Three steel shoes slide up and down on T-shaped steel ways of the column and carry the furnace's lifting arms. Each shoe needs two liners, one round each edge of the way's head, so that steel never runs on steel.

The head is 200 mm wide and 18 mm thick, on a web of 144 mm. The shoe is 70 mm high. Its opening round the head is 210 × 28 mm with corners of 10 mm, and is open toward the web over 148 mm. A liner can only go in from the middle outward, before the shoe is on its way.

Worst case: an arm's 21 kN m on shoes 632 mm apart gives 33 kN on each. With the arm swung 69° aside, 33 × sin 69° = 31 kN of it press on one edge. The arm must not rattle or turn on the way.

Travel is up to 2,050 mm at 20 mm/s, greased, a few times per campaign. That makes 1,800 liners a year.

The liner has to bear on three faces of the way's edge, so it is a U. I mill it from a block of CuSn12 bronze, which runs well on greased steel at low speed.

Its walls are close to 5 mm, the room between head and shoe. It is 80 mm high, 10 mm more than the shoe. The pressure on the edge is then 31,000 / (18 × 80) = 22 MPa.

At each end a lip 4.9 mm thick reaches over the shoe's face. The lips keep the liner from being dragged along the way, and no screw has to be sunk in a thin wall. They stand 70.2 mm apart, because a gap of just 70 mm would leave no room to slide them over the shoe. The body is 0.04 mm oversize for a press fit.

The play differs by direction. Across the head's thickness it is to be 0.08 mm, because play there lets the arm turn. Across the width it is 0.4 mm for both liners together. The load presses the two shoes to opposite edges, so the arm leans by 0.4 / 632, or 0.6 mm per metre of its length, which a lifting arm can bear.

The press fit takes 0.04 mm off both plays: it pushes the U's legs together, and each liner sits 0.02 mm further in. Across the width the 0.36 mm left is plenty. Across the thickness a slot 18.08 mm wide would keep only 0.04 mm, half of what I want, so the slot is 18.12 mm wide.

CAD program (build123d, mm):

```python
"""Shoe liner. A U round one edge of the way. Its lips keep it in the shoe.
The origin is at half the shoe's height, in the middle of the way's width and 106 in front of its head; +y points to the column."""

from build123d import *

def oblong(us, vs, radius=0):
    return [(us[0], vs[0], radius), (us[1], vs[0], radius), (us[1], vs[1], radius), (us[0], vs[1], radius)]


def both(half, middle=0):
    return (middle - half, middle + half)


CUT = Mode.SUBTRACT
PRESS = 0.04
LIFT_WAY_W, LIFT_WAY_WEB, LIFT_WAY_Y = 200, 144, (106, 124)  # the widths of the T's head and web, and where the head lies in y
SHOE_H = 70
SHOE_CORNER = 10
SHOE_LINER_T = 5
SHOE_PLAY = 0.08
SHOE_GAP = 2
SHOE_EDGE_PLAY = 0.4  # across the way's width
LIP_PLAY = 0.2  # of the shoe's height between the lips


def outline(corners, plane=Plane.XY):
    """A sketch through corners (u, v), or (u, v, radius) where they are rounded."""
    with BuildSketch(plane) as sketch:
        Polygon(*[corner[:2] for corner in corners], align=None)
        for u, v, *radius in corners:
            if radius and radius[0]:
                fillet(sketch.vertices().sort_by_distance((u, v, 0))[0], radius[0])
    return sketch.sketch


def block(xs, ys, zs, radius=0, mode=Mode.ADD):
    """A pad or pocket between limits, its upright edges rounded."""
    extrude(outline(oblong(xs, ys, radius), Plane.XY.offset(zs[0])), zs[1] - zs[0], mode=mode)


def liner_seat(tight=0):
    wall = SHOE_LINER_T + tight / 2
    return outline(oblong(both(LIFT_WAY_W / 2 + wall), (LIFT_WAY_Y[0] - wall, LIFT_WAY_Y[1] + wall), SHOE_CORNER + tight / 2))


mouth, edge, half = LIFT_WAY_WEB / 2 + SHOE_GAP, LIFT_WAY_W / 2, SHOE_H / 2 + SHOE_LINER_T
lip = (SHOE_H + LIP_PLAY) / 2
slack = (SHOE_PLAY + PRESS) / 2  # pressing the liner in closes its slot by PRESS
with BuildPart() as piece:
    extrude(liner_seat(PRESS), half, both=True)
    split(bisect_by=Plane.YZ.offset(mouth))
    for zs in ((-half, -lip), (lip, half)):
        block((mouth, edge - SHOE_CORNER), (LIFT_WAY_Y[0] - 2 * SHOE_LINER_T, LIFT_WAY_Y[1] + 2 * SHOE_LINER_T), zs)
    block((mouth, edge + SHOE_EDGE_PLAY / 2), (LIFT_WAY_Y[0] - slack, LIFT_WAY_Y[1] + slack), both(half), mode=CUT)

result = piece.part
```
